Please design the front half of the stiff form under our panda robot's plush, from the legs up to the chest. It should read as two short legs under a round belly. Heights count from the floor, the rest from the axis of the 80 × 80 mm column.

- The base's top is at 148 mm; stay clear of it. A laser scanner, 46 mm across and centred 170 mm ahead, stands out of it up to 160 mm.
- The chest form continues from 1,050 mm, where both share a section with half axes of about 163 mm forward and 153 mm sideways.
- A bracket on the column ends about 213 mm ahead, with M4 threads 8 mm left of the middle, at 687 and 713 mm.
- Bulkheads at 330 and 1,050 mm will be cut to suit the form and bonded in.
- Up to two layers of 3 mm plush go over it, and then a jacket whose hem is 458 mm across at 610 to 666 mm.

Children lean on it with up to 60 N. It must come off forward. Fifty a year.

A shell almost 900 mm tall, at fifty a year, suits vacuum forming: one simple tool, and ABS, to which the bulkheads can be bonded. The wall is 2.5 mm; bracket and bulkheads give the stiffness against a leaning child.

Shape follows the process. The sides lean in by 3%, about 1.7°, from the seam toward the front, so the shell releases from its tool and draws off the robot forward. Its lower edge is 2 mm lower than the scanner's top, so it must be lifted by about 10 mm as it comes forward, before it reaches the scanner. A groove up to 24 mm deep fades in below 520 mm and parts the legs, without an undercut.

The belly's inside is 214 mm deep at 700 mm height. With wall and two layers of plush it comes to about 223 mm, inside the hem's 229. The lower edge is at 158 mm, 10 mm above the base, and the upper one just under 1,050. The shell ends 8 mm short of the column's middle plane.

Two 5 mm holes take the bracket's M4 screws, with play for a formed part's tolerance.

The model, in build123d:

```python
"""Leg former."""

import functools
import math
from bisect import bisect
from itertools import accumulate
from build123d import *

def sind(angle):
    return math.sin(math.radians(angle))


def cosd(angle):
    return math.cos(math.radians(angle))


BODY = [(140, 104, 172, 3.0), (300, 136, 192, 2.8), (450, 172, 206, 2.6), (570, 202, 213, 2.5), (700, 214, 208, 2.5),
        (850, 203, 184, 2.6), (960, 184, 163, 2.7), (1055, 162, 153, 2.8), (1100, 150, 161, 2.7), (1155, 134, 175, 2.6),
        (1205, 114, 171, 2.5), (1238, 96, 150, 2.4), (1264, 80, 102, 2.2), (1273, 70, 72, 2.0)]
BODY_FOOT, CHEST_Z, BODY_TOP = 158, 1050, 1262
CROTCH_Z, CROTCH_DEPTH, CROTCH_WIDTH = 520, 24, 48
FORMER_WALL, FORMER_GAP, FORMER_LEAN = 2.5, 8, 0.03
PLUSH = 3
EASE = 0.2
PLUSH_LIFT = FORMER_WALL + EASE
BIB_LIFT = PLUSH_LIFT + PLUSH + EASE
LEG_PLUSH_TOP = 640
BIB_FOOT, BIB_BACK, BIB_TILT = 612, -4, 12
ARMHOLE_Y = 162
FOREARM_SKIN = [(-266, 74), (-246, 88), (-205, 94), (-130, 95), (-70, 88), (-25, 81.5), (0, 81)]
FOREARM_CUFF, FOREARM_TOP, FOREARM_CROOK = -258, 44, 20
OUTRIGGER_Z = 700
OUTRIGGER_SCREWS = [(13, -8), (-13, -8)]
FAR = 1500
CUT = Mode.SUBTRACT
CLEAR = {2: 2.4, 2.5: 2.9, 3: 3.4, 4: 4.5, 5: 5.5, 6: 6.6, 8: 9}


def block(x, y, z):
    """A box between the limits given on each axis."""
    return Solid.make_box(x[1] - x[0], y[1] - y[0], z[1] - z[0], Plane((x[0], y[0], z[0])))


def rod(d, start, way, length):
    return Solid.make_cylinder(d / 2, length, Plane(start, z_dir=way))


def blend(value, start, end):
    """0 at start, 1 at end, and smooth between."""
    t = min(max((value - start) / (end - start), 0), 1)
    return t * t * (3 - 2 * t)


def between(rows, share):
    """The row at that share of the way along a curve which passes through all rows and never overshoots them."""
    steps = [math.dist(a[:3], b[:3]) for a, b in zip(rows, rows[1:])]
    rates = [[(v - u) / h for u, v in zip(a, b)] for a, b, h in zip(rows, rows[1:], steps)]
    inner = ([2 * p * q / (p + q) if p * q > 0 else 0 for p, q in zip(a, b)] for a, b in zip(rates, rates[1:]))
    slopes, run = [rates[0], *inner, rates[-1]], [0, *accumulate(steps)]
    k = min(max(bisect(run, share * run[-1]) - 1, 0), len(steps) - 1)
    t, h = (share * run[-1] - run[k]) / steps[k], steps[k]
    return [(1 + 2 * t) * (1 - t) ** 2 * a + t * (1 - t) ** 2 * h * p + t * t * (3 - 2 * t) * b + t * t * (t - 1) * h * q
            for a, b, p, q in zip(rows[k], rows[k + 1], slopes[k], slopes[k + 1])]


def girth(row, angle):
    """The point of a section at an angle from +x."""
    z, depth, width, full = row
    k = (abs(cosd(angle)) ** full + abs(sind(angle)) ** full) ** (-1 / full)
    return Vector(depth * k * cosd(angle), width * k * sind(angle), z)


def lifted(surface, row_at, share, angle, lift):
    """The point that lies off the surface by lift, along its normal."""
    row = row_at(share)
    across = surface(row, angle + 1) - surface(row, angle - 1)
    along = surface(row_at(share + 0.003), angle) - surface(row_at(share - 0.003), angle)
    return surface(row, angle) + across.cross(along).normalized() * lift


def hoop(points):
    return Edge.make_spline(points, periodic=True, parameters=list(range(len(points) + 1)))


def skin(surface, rows, lift, wall, span, rings, spots, seam=0):
    """A wall on the surface through the rows, lifted off it all round; span is the share of the rows that it covers.
    With no wall: the solid form inside it."""
    row_at = functools.cache(lambda share: between(rows, share))
    shares = [span[0] + (span[1] - span[0]) * i / (rings - 1) for i in range(rings)]
    angles = [seam + 360 * k / spots for k in range(spots)]
    sides = [[hoop([lifted(surface, row_at, s, a, off) for a in angles]) for s in shares] for off in sorted({lift, lift + wall})]
    faces = [Shell.make_loft([Wire([edge]) for edge in side]).face() for side in sides]
    for end in (0, -1):
        inner = sides[1][end] if wall else hoop([(9 * cosd(a), 9 * sind(a), row_at(shares[end])[0]) for a in angles])
        faces += [Face.make_surface_from_curves(sides[0][end], inner)] + ([] if wall else [Face(Wire([inner]))])
    return Solid(Shell(faces)).fix()


def body_surface(row, angle):
    """The inside of the formers: two legs, a belly and shoulders. Each half leans in from the side seam, for draft."""
    p = girth(row, angle)
    crotch = CROTCH_DEPTH * blend(p.Z, CROTCH_Z, CROTCH_Z - 220) * math.exp(-((p.Y / CROTCH_WIDTH) ** 2))
    return Vector(p.X - math.copysign(crotch, p.X), p.Y * (1 - FORMER_LEAN * abs(p.X) / row[2]), p.Z)


def legs(lift, wall=0):
    return skin(body_surface, BODY, lift, wall, (0, 0.77), 27, 48)


def chest(lift, wall=0):
    return skin(body_surface, BODY, lift, wall, (0.7, 1), 20, 40)


def belly(lift, wall=0):
    return skin(body_surface, BODY, lift, wall, (0.28, 0.89), 26, 40).moved(BIB_PLACE.inverse())


def forearm_skin(lift, wall=0):
    """The forearm, with a ball at the elbow that turns in the sleeve."""
    row_at = lambda share: between(FOREARM_SKIN, share)
    round_section = lambda row, angle: Vector(row[1] * cosd(angle), row[1] * sind(angle), row[0])
    with BuildPart() as solid:
        with BuildSketch(Plane.XZ):
            for off, mode in [(lift + wall, Mode.ADD)] + [(lift, CUT)] * bool(wall):
                ball = FOREARM_SKIN[-1][1] + off
                points = [(p.X, p.Z) for p in (lifted(round_section, row_at, k / 16, 0, off) for k in range(16))]
                with BuildLine():
                    Spline(*points, (ball, 0))
                    RadiusArc((ball, 0), (0, ball), -ball)
                    Polyline((0, ball), (0, points[0][1]), points[0])
                make_face(mode=mode)
        revolve(axis=Axis.Z)
    return solid.part


BIB_PLACE = Pos(BIB_BACK, 0, BIB_FOOT) * Rot(0, -BIB_TILT, 0)
ALL, FRONT = (-FAR, FAR), (-FAR, -EASE / 2)
PANELS = {  # the form, its lift and thickness, the side that the panel lies on, and its edges in x, y and z
    "leg former": (legs, 0, FORMER_WALL, "-X", ((-FAR, -FORMER_GAP), ALL, (BODY_FOOT, CHEST_Z - 0.15))),
    "chest former": (chest, 0, FORMER_WALL, "-X", ((-FAR, -FORMER_GAP), (3 - ARMHOLE_Y, ARMHOLE_Y - 3), (CHEST_Z + 0.15, BODY_TOP))),
    "leg plush": (legs, PLUSH_LIFT, PLUSH, "-X", (FRONT, ALL, (BODY_FOOT - 4, LEG_PLUSH_TOP))),
    "chest plush": (chest, PLUSH_LIFT, PLUSH, "-X", (FRONT, (1 - ARMHOLE_Y, ARMHOLE_Y - 1), (CHEST_Z, BODY_TOP + 3))),
    "belly plush": (belly, BIB_LIFT, PLUSH, "-X", ((-FAR, 0), ALL, (0, FAR))),
    "forearm front": (forearm_skin, 0, PLUSH, "-X", (FRONT, ALL, (FOREARM_CUFF, FOREARM_CROOK))),
    "forearm back": (forearm_skin, 0, PLUSH, "+X", ((EASE / 2, FAR), ALL, (FOREARM_CUFF, FOREARM_TOP))),
}


def panel(name):
    """A sheet that lies on its form, trimmed to its edges."""
    form, lift, thickness, _, edges = PANELS[name]
    with BuildPart() as sheet:
        add(form(lift, thickness))
        add(block(*edges), mode=Mode.INTERSECT)
    return sheet.part


def former_screws():
    return [(y, OUTRIGGER_Z + up) for up, y in OUTRIGGER_SCREWS]


with BuildPart() as former:
    add(panel("leg former"))
    add([rod(CLEAR[4] + 0.5, (-FAR, y, z), (1, 0, 0), FAR) for y, z in former_screws()], mode=CUT)

result = former.part
```
